Four fuses of an electric vehicle must be reachable through a service opening in the rear wall of its tub. I need the part that holds them there.

Take the middle of the opening, on the wall's inner face, as zero. The opening is 300 wide and 130 high, in 2 mm steel. Its lid's nuts sit behind the wall at heights of ±75 mm, out to ±160 sideways. Outside, the lid covers ±170 by ±85 mm.

Each fuse holder has a foot of 78 x 32 mm with two M5 holes 64 mm apart, stands 44 mm high with its terminals and weighs 110 g. Mount them upright, side by side, with their terminals 20 to 40 mm inside the wall. A switch body limits you to 230 mm sideways, and there are 100 mm of depth. The part must come loose with simple tools from outside the tub; it leaves through the tub's open top. Vibration is constant. We build 50 vehicles a year.

The fuses have to face the opening from a short distance, so the plate is a bridge: a flat middle, two legs and two toes against the wall. One strip of 2 mm aluminium 5052-H32, laser cut and folded four times, needs no tooling and no paint. The alloy takes a 3 mm bend and pressed-in nuts.

The mounting face stands 73 mm inside the wall. With 44 mm holders, the terminals end 29 mm from it. The holders sit at 50 mm pitch, which leaves 18 mm between their bodies.

The legs' inner faces are at ±172 mm, outside the opening, so they don't narrow the access. The strip is 96 mm high and so passes between the lid's two rows of nuts at ±75 mm.

Each toe has two nuts M6, at ±189 mm sideways and ±30 mm in height. Their bolts go in from outside, beyond the edge of the lid, so one spanner is enough. Eight pressed-in nuts M5 take the holders' screws from the front.

The part in CadQuery (millimetres):

```python
"""Fuse plate. A bridge inside the rear wall, which holds the fuses toward the opening.

Drawn at its place in the vehicle: x is across, y to the rear, z up from the ground. The brief's zero lies at (0, 728, 255)."""

import cadquery as cq

SKIN = 2
CLINCH = {4: (5.4, 7.9, 2), 5: (6.4, 8.7, 2), 6: (8.7, 11, 4)}  # self-clinching nuts: hole, body, height
TUB_REAR = 730
FLOOR = 2
LID_BEND = 3
REAR_PORTHOLE_Z = 255
FUSE_Y, FUSE_PLATE, FUSE_XS = 655, (172, 202, 96), {"traction": -75, "charge": -25, "auxiliary": 25, "deck": 75}  # behind the rear opening; plate: legs, toes, height
FUSE_HOLES, FUSE_PLATE_BOLTS = [(-32, 0), (32, 0)], [(x, z) for x in (-189, 189) for z in (-30, 30)]

FUSE_SCREWS = [(x + across, up) for x in FUSE_XS.values() for up, across in FUSE_HOLES]

(leg, toe, high), wall = FUSE_PLATE, TUB_REAR - FLOOR
hat = [(toe, wall), (leg, wall), (leg, FUSE_Y), (-leg, FUSE_Y), (-leg, wall), (-toe, wall)]
other = [
    (toe, wall - SKIN),
    (leg + SKIN, wall - SKIN),
    (leg + SKIN, FUSE_Y - SKIN),
    (-leg - SKIN, FUSE_Y - SKIN),
    (-leg - SKIN, wall - SKIN),
    (-toe, wall - SKIN),
]
plate = (
    cq.Workplane("XY", origin=(0, 0, REAR_PORTHOLE_Z))
    .polyline(hat + other[::-1])
    .close()
    .extrude(high / 2, both=True)
)

# insides of the bends, then their outsides
plate = (
    plate.edges("|Z")
    .filter(lambda e: abs(e.Center().x) < toe - 1 and FUSE_Y - 1 < e.Center().y < wall - 1)
    .fillet(LID_BEND)
)
plate = (
    plate.edges("|Z")
    .filter(lambda e: abs(e.Center().x) < toe - 1 and not FUSE_Y - 1 < e.Center().y < wall - 1)
    .fillet(LID_BEND + SKIN)
)

plate = (
    plate.copyWorkplane(cq.Workplane("XZ", origin=(0, FUSE_Y - SKIN, REAR_PORTHOLE_Z)))
    .pushPoints(FUSE_SCREWS)
    .hole(CLINCH[5][0])
    .copyWorkplane(cq.Workplane("XZ", origin=(0, FUSE_Y - SKIN, REAR_PORTHOLE_Z)))
    .pushPoints(FUSE_PLATE_BOLTS)
    .hole(CLINCH[6][0])
)

result = plate
```
